Back and both ends of a machine's control box. A separate shell supplies floor, roof and front rim: 450 x 150 x 300 outside, 2 mm sheet, front bends R2 inside.

Datum: middle of the back's outer face; x along, y forward, z up.

- Hangs on a beam by M6 screws at x = -180, 0, 180, z = 118.
- Six units, up to 130 deep, each on two M4 screws centred on z = -15. x / spacing: 165/101, 115/94, 70/115, 25/141, -70/166, -165/176.
- Right end (y, z): connector opening 48 x 74 at (105, 15), M4 at 42 x 92; 22 mm switch (105, -68); M16 socket (50, 65); M16 gland (105, -115).
- Left end: M16 glands at (35, 105), (70, 105), (105, 105), (105, -115).
- Earth: M4 stud at x = 190, z = -118; beam's earth screw at x = 100, z = 119.
- 200 a year.

The six units, the main switch, the connectors and the glands sit on the back and ends, so I make these three walls from one strip of 2 mm DC01, cut flat by laser and bent twice. All openings are cut before bending, and no seam runs between back and ends.

The strip is 296 mm high, to fit between the shell's floor and roof. The ends reach 148 mm forward, up to the back of the rim, and their front corners are rounded by 2 mm to sit in the shell's bends.

Two-millimetre sheet is too thin for M4 threads. Holes of 5.4 mm therefore take clinch nuts for the units and the connector, which can then be screwed on from one side. An 18 mm hole at the beam's earth screw lets the terminal sit directly on the beam. The hanging holes are 7 mm for M6.

The part in FreeCAD (millimetres):

```python
"""Control box. Back and ends; the shell is welded round them, and the back is bedded on the beam with sealant."""

import FreeCAD as App
import Part
from FreeCAD import Vector

X, Y = Vector(1, 0, 0), Vector(0, 1, 0)
CLINCH_HOLE = 5.4  # clinch nut M4
TRAY_T = 2
BOX_L, BOX_D, BOX_H = 450, 150, 300
HAN_HOLES = (92, 42)
HAN_CUTOUT = (74, 48)
SWITCHGEAR = {"Breaker": (165, 36, 70, 85), "Contactor": (115, 45, 85, 78), "Safety relay": (70, 23, 110, 99),
              "Power supply": (25, 40, 110, 125), "Controller": (-70, 120, 50, 150), "Servo drive": (-165, 45, 130, 160)}


def both(half):
    return (-half, half)


BOX_END = BOX_L / 2
GLANDS = [(side, Vector(side * BOX_END, y, z)) for side, y, z in ((-1, 35, 105), (-1, 70, 105), (-1, 105, 105), (1, 105, -115), (-1, 105, -115))]
SOCKET_AT, PENDANT_AT = Vector(BOX_END, 105, 15), Vector(BOX_END, 50, 65)
MAIN_SWITCH_AT = Vector(BOX_END, 105, -68)
EARTHS = [Vector(190, TRAY_T, -118), Vector(100, 0, 119)]
BOX_HOLES = [Vector(x, 0, 118) for x in (-180, 0, 180)]
SOCKET_HOLES = [SOCKET_AT + Vector(0, y, z) for z in both(HAN_HOLES[0] / 2) for y in both(HAN_HOLES[1] / 2)]
UNIT_HOLES = [Vector(x, TRAY_T, -15 + z) for x, _, _, h in SWITCHGEAR.values() for z in both(h / 2 + 8)]


def drill(points, way, d, depth):
    """Holes that run along way."""
    return [Part.makeCylinder(d / 2, depth, p, way) for p in points]


front, top = BOX_D - TRAY_T, BOX_H / 2 - TRAY_T


def block(end, back, r):
    """A block up to the front, with its two upright back edges rounded."""
    box = Part.makeBox(2 * end, front - back, 2 * top, Vector(-end, back, -top))
    edges = [e for e in box.Edges if abs(e.CenterOfMass.z) < 0.01 and abs(e.CenterOfMass.y - back) < 0.01]
    return box.makeFillet(r, edges)


# The bent sheet, with an inside radius of TRAY_T
tray = block(BOX_END, 0, 2 * TRAY_T).cut(block(BOX_END - TRAY_T, TRAY_T, TRAY_T))
corners = [e for e in tray.Edges if abs(e.CenterOfMass.y - front) < 0.01 and abs(e.Length - TRAY_T) < 0.01]
tray = tray.makeFillet(TRAY_T, corners)

holes = drill(BOX_HOLES, Y, 7, TRAY_T)
holes += drill(UNIT_HOLES, -Y, CLINCH_HOLE, TRAY_T)
holes += drill([EARTHS[0]], -Y, 4, TRAY_T)
holes += drill([EARTHS[1]], Y, 18, TRAY_T)  # the beam is earthed through it
for side, at in GLANDS + [(1, PENDANT_AT)]:
    holes += drill([at], X * -side, 16.5, TRAY_T)
holes += drill([MAIN_SWITCH_AT], -X, 22.5, TRAY_T)
holes += drill(SOCKET_HOLES, -X, CLINCH_HOLE, TRAY_T)

cutout = Part.makeBox(TRAY_T, HAN_CUTOUT[1], HAN_CUTOUT[0],
                      SOCKET_AT - Vector(TRAY_T, HAN_CUTOUT[1] / 2, HAN_CUTOUT[0] / 2))
cutout = cutout.makeFillet(3, [e for e in cutout.Edges if abs(e.Length - TRAY_T) < 0.01])

result = tray.cut(holes + [cutout])
Part.show(result)
```
